- Purpose: gives a steel pin a deeper bonded seat at a drone's wing root. The pin sets the wing's angle on the fuselage.
- The pin is 6 mm across and 24 long. It crosses the 4 mm plywood root rib and sticks out 12 mm on the fuselage side.
- It stands 3.5° off square to the rib, tilted in height.
- Load: 49 N across the pin's free end.
- Room behind the rib, from the pin's axis: a stringer about 5.9 above; the lower skin about 9 below; a nut's flange 17 ahead; another stringer 16 behind. The pin's inner end is 8 mm past the rib.
- The wing is closed afterwards, so the seat cannot be repaired.
- Needed: 10 a year.

Alone, the rib grips the pin over 4 mm, and 49 N at its free end tries to tilt it. Another 6 mm makes the seat 10 mm deep. The lever to its middle grows from 14 to 17 mm, but the stress from tilting falls with the square of the depth, so it drops to about a fifth.

Birch plywood matches the rib and bonds to it over the whole face. The laser cuts the outline and the hole together.

The piece fills the room it has: 26 mm along the chord, 5.7 mm up to the stringer and 8 mm down towards the skin. So the hole sits above the middle. Corners of 2 mm keep it from splintering.

The hole is 6.5 mm, because at 3.5° the pin drifts 0.37 mm in height over 6 mm of thickness. Glue fills the rest.

The part in build123d (millimetres):

```python
"""Pin doubler. It lies behind the root rib and deepens the incidence pin's bonded seat"""

from build123d import *

THICK_PLY = 6
PIN_DOUBLER, DOUBLER_HOLE = ((-13, 13), (-8, 5.7)), 6.5  # about the incidence pin, which crosses it at a slant


def pad(xs, ys, zs, radius=0, mode=Mode.ADD):
    """A rectangle between xs and ys, extruded between zs."""
    with BuildSketch(Plane.XY.offset(min(zs))) as sketch:
        with Locations((sum(xs) / 2, sum(ys) / 2)):
            Rectangle(abs(xs[1] - xs[0]), abs(ys[1] - ys[0]))
        if radius:
            fillet(sketch.vertices(), radius)
    extrude(sketch.sketch, abs(zs[1] - zs[0]), mode=mode)


with BuildPart() as piece:
    pad(*PIN_DOUBLER, (0, THICK_PLY), 2)
    Hole(DOUBLER_HOLE / 2)

result = piece.part
```
